Inside a robot's hollow boom, thirteen cables and hoses and two conduits for welding wire run through openings in cross plates. Two lengths of this part, end to end, must carry them and keep them off the plates' edges.

Distances are along the boom from the joint between the lengths.
- Outward there are cross plates at 0–5, 745–755 and 1,445–1,455 mm. Inward they are at 0–5 and 695–705 mm. The two plates bolted together at the boom's root, at 1,435–1,460 and 1,480–1,505 mm, have the same opening; the part lies in these unwelded, and the last edge to cover is at 1,505 mm.
- Each opening is 300 mm wide with 40 mm corner radii; the part lies on its lower edge and is welded there.
- Inward all thirteen lines lie side by side and take 194 mm; outward only six of them go on, 89 mm wide. The thickest is 22 mm. The two conduits, 12 mm thick, run above them, and one goes on outward. All together weigh about 5 kg a metre.
- A cable loop passes upright through the outer length, centred 645 mm from the joint, in a rubber bush for a 130 × 50 mm opening, long way along the boom.
- 80 a year.

The lines need 194 mm, and the flat at the bottom of each opening is 300 − 2 × 40 = 220 mm. A folded channel 208 mm wide fits between the two, with 204 mm inside. Its sides stand 54 mm high, over twice the thickest line; with a conduit on top, that line reaches 34 mm above the floor.

S235 sheet of 2 mm is enough: 5 kg a metre over a 740 mm span bends the channel with about 3 N m. It is laser-cut and folded twice, and welds straight to the cross plates.

Each length is 1,600 mm. Outward that passes the last cross plate by 145 mm, and inward the last edge by 95 mm, so no line bends over a plate's edge.

The slot for the loop is 130 × 50 mm, 155 mm off the middle of the outer length. The inner length is cut without it. Two lengths alike would need only one drawing, but an idle slot inward leaves 75 mm of flat floor on either side, 150 mm for lines that need 194 mm, so some would lie across its bare edges and could chafe through. So there are two drawings, for 40 of each a year, and the welder must put the slotted length outward.

The part in OpenSCAD (millimetres):

```openscad
// Boom tray. Lies in the cross plates' openings, and keeps the lines off their edges. The slot of the outer length passes the cable loop.
//
// Drawn on its side: x points down in the boom, and y outward from the middle of each length. The joint is at y = -800 of the outer length, and at y = 800 of the inner one.

$fn = 96;
eps = 0.01;

LOOP_SPAN = 80;  // the cable loop: from one upright leg to the other
WALL = 10;
BOOM_RIB_Y = [-1200, -1900, -2650, -3350];

// Folded sheet: flat legs with a bend between each two
BOOM_TRAY_LEGS = [50, 200];  // each side, floor
BOOM_TRAY_RADIUS = 2;
BOOM_TRAY_THICK = 2;
BOOM_TRAY_WIDTH = 1600;

ARM_ROOT = -2510;
LOOP_SLOT = 50;

BOOM_TRAY_Y = BOOM_RIB_Y[1] - WALL / 2 - BOOM_TRAY_WIDTH / 2;  // middle of the outer length
BOOM_TRAY_RIM = BOOM_TRAY_RADIUS + BOOM_TRAY_THICK;


// The area within the bends' centres, grown by r; it runs out past the open side.
module tray_outline(r) {
    offset(r = r)
        translate([-2 * BOOM_TRAY_RIM, BOOM_TRAY_RIM])
            square([BOOM_TRAY_LEGS[0] + 2 * BOOM_TRAY_RIM, BOOM_TRAY_LEGS[1]]);
}

// The first leg starts at the origin and lies on z = 0; the width is centred on y = 0.
module fold() {
    rotate([90, 0, 0])
        linear_extrude(BOOM_TRAY_WIDTH, center = true)
            intersection() {
                difference() {
                    tray_outline(BOOM_TRAY_RIM);
                    tray_outline(BOOM_TRAY_RADIUS);
                }
                square([BOOM_TRAY_LEGS[0] + BOOM_TRAY_RIM + 1,
                        BOOM_TRAY_LEGS[1] + 2 * BOOM_TRAY_RIM + 1]);
            }
}

// The opening for the cable loop's two legs; its middle is at y.
module loop_slot(y, width = LOOP_SLOT) {
    hull()
        for (side = [-1, 1])
            translate([0, y + side * LOOP_SPAN / 2])
                circle(d = width);
}

// From the middle of the tray's floor.
module boom_tray_slot() {
    loop_slot(BOOM_TRAY_Y - ARM_ROOT + LOOP_SPAN / 2);
}

module inner() {  // without the slot: all thirteen lines need its floor
    fold();
}

module outer() {
    difference() {
        fold();
        translate([BOOM_TRAY_LEGS[0] + BOOM_TRAY_RADIUS - eps, 0, BOOM_TRAY_LEGS[1] / 2 + BOOM_TRAY_RIM])
            rotate([0, 90, 0])
                linear_extrude(BOOM_TRAY_THICK + 2 * eps)
                    boom_tray_slot();
    }
}

outer();  // for the inner length's drawing: inner()
```
